Design the front of a battery module. It carries the handle and catch, lets cooling air in and shows three lights.

Origin: middle of the steel front wall's lower edge; x right, y rearward, z up; mm.

- Wall, 1 thick: 3.4 holes at x ±29, z 24; slot 6.8 x 5.9 at x 28.45, z 9.6.
- Handle: 7.2 journal and 2 pin at (34.5, −13.5), turning 80°. Its bar's underside, z 27, can sag 0.6.
- Cam and spring on that axis: z 9 to 21.7, reach 11.
- Catch: 2 pin at (−36, −5.2), turning 10°; spring 5 across, 6.5 long, y −11.5, z 13.5.
- Light guides: 1.8 across, x −18, −9.8, −1.6, z 4. Label: 45 x 7.5.

A blocked plug pushes the handle's pivot rearward with 480 N; unplugging pulls it forward with 150 N. Nothing here may feed a fire. Forward limit y −28.5. 20,000 a year.

Pivots, grille and light openings in one piece call for injection moulding, and the fire demand for PC-ABS V0. Slides form the side pockets.

The cam reaches 11 mm from its axis and can't pass the journal's 7.4 mm bore, so its pocket opens to the right. The bore above it is 4 mm long. Even if the journal took the whole 480 N, it would press with 480 / (7.2 x 4) = 17 MPa. The pockets' slanted walls also stop the handle at 80° and the catch at 10°.

A claw hooks behind the steel wall close to the handle's pivot, where the pull arrives. Its lip is 5.6 x 2.5 mm and shares the 150 N with two screws from behind, near the top.

The honeycomb has 3.1 mm hexagons at 4.1 mm pitch, which makes its full rows (3.1 / 4.1)² = 57% open. It ends at z 26.2, so the sagging bar passes over it. That leaves the top row open, and a rail behind ties it to the brow.

The model, in FreeCAD:

```python
"""Bezel."""

import FreeCAD as App
import Part
from FreeCAD import Vector
from math import copysign, cos, radians, sin, sqrt, tan

WIDTH = 80
HEIGHT = 30
HALF = WIDTH / 2
SHEET = 1
SEAM = 0.05
DRAFT, LEAST_DRAFT = 1, 0.6
SLOPE = tan(radians(DRAFT))
FACE_Y, BROW_Y, NOSE_Y, PLENUM_Y = -16, -11, -23, -13
HANDLE_Z, STEP_Z, NOTCH_Z, WALL = 27, 26.7, 26, 2
VENT_TOP = 26.2
VENT_HALF, VENT_Z, VENT_SUNK = 25, 10.7, 0.5
RAIL_Z = VENT_TOP - 1.4  # a rail behind the honeycomb's open top row ties it to the brow
HEX_AF, HEX_PITCH, HEX_MID_Z = 3.1, 4.1, 18.8
LEGEND, LEGEND_Z, FILM = (45, 7.5), 5.5, 0.25
LIGHT_X, LIGHT_Z, LIGHT_D = [-9.8 + 8.2 * i for i in (-1, 0, 1)], 4, 2
BEZEL_SCREWS, PILOT_D, PILOT_DEPTHS = [(-29, 24), (29, 24)], 2.4, (14, 10)
CLAW_X, CLAW_Z, CLAW, CLAW_LIP, CLAW_T = 31.7, 9.6, (4.5, 5.6), 2, 2.5  # slides to the right behind the front shield
CLAW_SLOT_X = CLAW_X - (CLAW[0] + CLAW_LIP) / 2
BLOCK_NOSE = [(38.8, NOSE_Y, 0.8), (41.8, -21, 0.8), (41.4, -19.4, 0.5), (40.1, -18.6, 0.5)]
PIVOT, SWING = (34.5, -13.5), 80
CATCH_PIVOT, CATCH_SWING = (-36, -5.2), 10
PIN_HEAD_D = 2.8
PIN_HEAD_H = 0.8
PIN_TIGHT = 1.95
PIN_RUN = 2.2
PIN_SEAT = 3
JOURNAL_D = 7.2
CAM_Z = (12.3, 21.7)
CAM_HUB_R = 5.2
CAM_BACK = 3.5
KNUCKLE_Z, NOTCH_R, CAM_ROOM_R = (7, 9), 5.9, CAM_HUB_R + 0.3
POCKET_FRONT = [(PIVOT[0], PIVOT[1] - CAM_ROOM_R), (44, PIVOT[1] - CAM_ROOM_R - 0.2)]
NOTCH = [*POCKET_FRONT, (44, -2.6), (PIVOT[0], PIVOT[1] + CAM_ROOM_R)]
WAIST = [(44, -2.8), (36, -7.7), (38, -11, 2), (38.6, -15.5, 3), (42, -19.5)]
LEG_REAR_Y = -10
CATCH_ARM, CATCH_PARTING, CATCH_SEAT_Y = 3, 13.5, -2.2
SPRING_Y = -11.5
SPRING_D = 5
SPRING_FITTED = 6.5
SPRING_X = CATCH_PIVOT[0] + CATCH_ARM
FRONT = Vector(0, -1, 0)


def outline(corners, inset=0):
    """A face from corners (x, y) or (x, y, radius); an inset needs them anticlockwise."""
    bends = []
    for i, corner in enumerate(corners):
        point = Vector(*corner[:2])
        a = (point - Vector(*corners[i - 1][:2])).normalize()
        b = (Vector(*corners[(i + 1) % len(corners)][:2]) - point).normalize()
        spread = 1 + a.dot(b)
        half = (a.x * b.y - a.y * b.x) / spread  # tangent of half the turn
        point = point + Vector(-a.y - b.y, a.x + b.x) * (inset / spread)
        if len(corner) == 3:
            radius = corner[2] - copysign(inset, half)
            reach = radius * abs(half)
            middle = point + (b - a).normalize() * (radius * (sqrt(1 + half ** 2) - 1))
            bends.append([point - a * reach, middle, point + b * reach])
        else:
            bends.append([point])
    edges = []
    for i, bend in enumerate(bends):
        edges.append(Part.LineSegment(bends[i - 1][-1], bend[0]).toShape())
        if len(bend) == 3:
            edges.append(Part.Arc(*bend).toShape())
    return Part.Face(Part.Wire(edges))


def rounded(x, y, width, height, radius):
    """The corners of a rounded rectangle, from its centre."""
    w, h = width / 2, height / 2
    return [(x - w, y - h, radius), (x + w, y - h, radius), (x + w, y + h, radius), (x - w, y + h, radius)]


def prism(corners, depth, plane=App.Placement(), taper=0):
    """An outline extruded along its plane's normal; it narrows with taper."""
    if taper:
        end = outline(corners, abs(depth) * tan(radians(taper))).OuterWire.translated(Vector(0, 0, depth))
        solid = Part.makeLoft([outline(corners).OuterWire, end], True, True)
    else:
        solid = outline(corners).extrude(Vector(0, 0, depth))
    return solid.transformed(plane.toMatrix())


def turned(point, angle, centre=(0, 0)):
    """Where a point, given from a centre, lies after a turn about it."""
    c, s = cos(radians(angle)), sin(radians(angle))
    return centre[0] + point[0] * c - point[1] * s, centre[1] + point[0] * s + point[1] * c


def at_y(y):
    """An (x, z) sketch plane that faces the front."""
    return App.Placement(Vector(0, y, 0), App.Rotation(Vector(1, 0, 0), 90))


def at_z(z):
    """An (x, y) sketch plane that faces up."""
    return App.Placement(Vector(0, 0, z), App.Rotation())


def pivot_room(corners):
    """A face from corners, closed by an arc round the left of the handle's pivot."""
    points = [Vector(*c) for c in corners]
    arc = Part.Arc(points[-1], Vector(PIVOT[0] - CAM_ROOM_R, PIVOT[1]), points[0]).toShape()
    return Part.Face(Part.Wire(Part.makePolygon(points).Edges + [arc]))


def side_pocket(plan, low, high, side):
    """A room that opens to one side of the bezel; its floor and roof have draft from the pin outward."""
    x = (PIVOT if side > 0 else CATCH_PIVOT)[0]
    reach, slope = 10 * side, 10 * tan(radians(LEAST_DRAFT))
    band = prism([(x - reach, low + slope), (x + reach, low - slope), (x + reach, high + slope), (x - reach, high - slope)],
                 HEIGHT, at_y(1))
    return plan.extrude(Vector(0, 0, HEIGHT)).common(band)


def bezel_hollow():
    """The air plenum, corings and screw pilots in the bezel's back."""
    hollow = prism([(-30, WALL, 1), (27, WALL, 1), (27, 20), (26, 21), (26, HANDLE_Z + 1, 1), (-26, HANDLE_Z + 1, 1),
                    (-26, 21, 1), (-30, 21, 1)], -PLENUM_Y, at_y(0), DRAFT)
    hollow = hollow.cut(prism(rounded(-30, CATCH_PARTING, 9.6, 8, 1), -5.5, at_y(PLENUM_Y), DRAFT))
    hollow = hollow.cut(prism([(-HALF, RAIL_Z), (HALF, RAIL_Z), (HALF, HEIGHT), (-HALF, HEIGHT)],
                              PLENUM_Y - BROW_Y - WALL, at_y(PLENUM_Y), DRAFT))
    rooms = []
    for x, z, size, depth in ((35.6, 4.4, (4.8, 4.4), 3.8), (27.6, 16.2, (4.2, 7), 6.8), (35.3, 26, (5.6, 4), 4),
                              (28.9, 4.4, (5.6, 4.4), 16.8)):
        rooms.append(prism(rounded(x, z, *size, 1), depth, at_y(0), DRAFT))
    for (x, z), depth in zip(BEZEL_SCREWS, PILOT_DEPTHS):
        rooms.append(Part.makeCone(PILOT_D / 2, PILOT_D / 2 - depth * tan(radians(LEAST_DRAFT)), depth, Vector(x, 0, z), FRONT))
    return hollow.multiFuse(rooms).removeSplitter()


def bezel_pockets():
    """The rooms for the cam, its spring and the catch, and the coring under the lower knuckle."""
    # its slanted wall ends the handle's swing
    cam_room = pivot_room([*POCKET_FRONT, (44, -1.2), turned((11.6, CAM_BACK), SWING, PIVOT),
                           turned((sqrt(CAM_ROOM_R ** 2 - CAM_BACK ** 2), CAM_BACK), SWING, PIVOT)])
    spring_room = pivot_room(NOTCH)
    coring = outline([(34.5, -18.5), (44, -18.7), *WAIST[:2], (36, -10.5), (37.5, -12), (37.5, -16), (34.5, -16.8)])
    catch_room = outline([(-42, CATCH_SEAT_Y + 0.05), turned((CATCH_ARM, 2.4), CATCH_SWING, CATCH_PIVOT),
                          turned((CATCH_ARM, -13), CATCH_SWING, CATCH_PIVOT), (-42, -18)])  # and this one the catch's
    return [side_pocket(cam_room, CAM_Z[0] - 0.3, CAM_Z[1] + 0.3, 1), side_pocket(spring_room, KNUCKLE_Z[1], CAM_Z[0], 1),
            side_pocket(coring, WALL, KNUCKLE_Z[0], 1), side_pocket(catch_room, HEIGHT - HANDLE_Z, HANDLE_Z, -1)]


def bezel_bores():
    """Centre, diameter, from z, to z."""
    return [(PIVOT, JOURNAL_D + 0.2, CAM_Z[1], HEIGHT), (CATCH_PIVOT, PIN_RUN, STEP_Z, HEIGHT),
            (CATCH_PIVOT, PIN_SEAT, HEIGHT - PIN_HEAD_H, HEIGHT),
            *[(p, d, 0, z) for p in (PIVOT, CATCH_PIVOT) for d, z in ((PIN_TIGHT, KNUCKLE_Z[1] + 1), (PIN_HEAD_D, 0.3))]]


# clears the handle's nose as it swings
notch = Part.makeCone(NOTCH_R - (HEIGHT - NOTCH_Z) * SLOPE, NOTCH_R, HEIGHT - NOTCH_Z, Vector(*PIVOT, NOTCH_Z))
notch = notch.fuse(prism(NOTCH, NOTCH_Z - HEIGHT, at_z(HEIGHT), DRAFT)).removeSplitter()

bezel = prism([(-HALF, 0), (-HALF, LEG_REAR_Y + 0.1), (-37.3, LEG_REAR_Y), (-36.6, BROW_Y - 0.2),
               turned((CATCH_ARM, -6.8), CATCH_SWING, CATCH_PIVOT), (-31, FACE_Y), (VENT_HALF, FACE_Y),
               (VENT_HALF + 0.1, -17.8, 0.5), *BLOCK_NOSE, (39.4, -16, 3), (HALF, -11, 3), (HALF, 0)], HEIGHT)
# Step and notch for the handle
bezel = bezel.cut(prism([(-WIDTH, BROW_Y - HEIGHT), (WIDTH, BROW_Y - HEIGHT), (WIDTH, BROW_Y), (-WIDTH, BROW_Y)],
                        STEP_Z - HEIGHT, at_z(HEIGHT), DRAFT))
bezel = bezel.cut(prism([(BROW_Y, HEIGHT), (BROW_Y - (HEIGHT - VENT_TOP) * SLOPE, VENT_TOP),
                         (NOSE_Y, VENT_TOP - (BROW_Y - NOSE_Y) * SLOPE), (NOSE_Y, HEIGHT)],
                        -WIDTH, App.Placement(Vector(VENT_HALF, 0, 0), App.Rotation(Vector(1, 1, 1), 120))))
bezel = bezel.cut(notch)
bezel = bezel.cut(prism(WAIST, KNUCKLE_Z[1]))
for pocket in bezel_pockets():
    bezel = bezel.cut(pocket)
bezel = bezel.cut(bezel_hollow())
bezel = bezel.cut(Part.makeCone(SPRING_D / 2 + 0.3, SPRING_D / 2 + 0.3 - SPRING_FITTED * SLOPE, SPRING_FITTED,
                                Vector(SPRING_X, SPRING_Y, CATCH_PARTING), Vector(1, 0, 0)))
# Claw
neck = prism(rounded(CLAW_X - CLAW[0] / 2, CLAW_Z, *CLAW, 0.5), -SHEET - SEAM, at_y(0))
claw = prism(rounded(CLAW_SLOT_X + CLAW_LIP, CLAW_Z, CLAW[0] + CLAW_LIP, CLAW[1], 0.5), -CLAW_T, at_y(SHEET + SEAM))
bezel = bezel.fuse(neck).fuse(claw).removeSplitter()
bezel = bezel.cut(Part.makeCone(1, 1 - 10 * tan(radians(LEAST_DRAFT)), 10,
                                Vector(CLAW_X - CLAW[0] / 2, SHEET + SEAM + CLAW_T, CLAW_Z), FRONT))
# Honeycomb
corner = Vector(-VENT_HALF, FACE_Y, VENT_Z)
bezel = bezel.cut(Part.makeBox(2 * VENT_HALF, VENT_SUNK, HANDLE_Z - VENT_Z, corner))
field = Part.makeBox(2 * VENT_HALF, PLENUM_Y - FACE_Y, HANDLE_Z - VENT_Z, corner)
cells = []
for row in range(-2, 3):
    z = HEX_MID_Z + row * HEX_PITCH * cos(radians(30))
    count = 12 + row % 2
    for i in range(count):
        x = (i - (count - 1) / 2) * HEX_PITCH
        hexagon = [turned((HEX_AF / 2 / cos(radians(30)), 0), 30 + 60 * k, (x, z)) for k in range(6)]
        cells.append(prism(hexagon, PLENUM_Y - FACE_Y, at_y(PLENUM_Y)))
bezel = bezel.cut(Part.makeCompound(cells).common(field))
# Legend recess and light holes
bezel = bezel.cut(prism(rounded(0, LEGEND_Z, LEGEND[0] + 0.6, LEGEND[1] + 0.6, 0.8), -FILM, at_y(FACE_Y)))
for x in LIGHT_X:
    bezel = bezel.cut(Part.makeCylinder(LIGHT_D / 2, PLENUM_Y - FACE_Y, Vector(x, PLENUM_Y, LIGHT_Z), FRONT))
# Bores for the handle's journal and both pins
for centre, d, low, high in bezel_bores():
    bezel = bezel.cut(Part.makeCylinder(d / 2, high - low, Vector(*centre, low)))

result = bezel.removeSplitter()
Part.show(result)
```
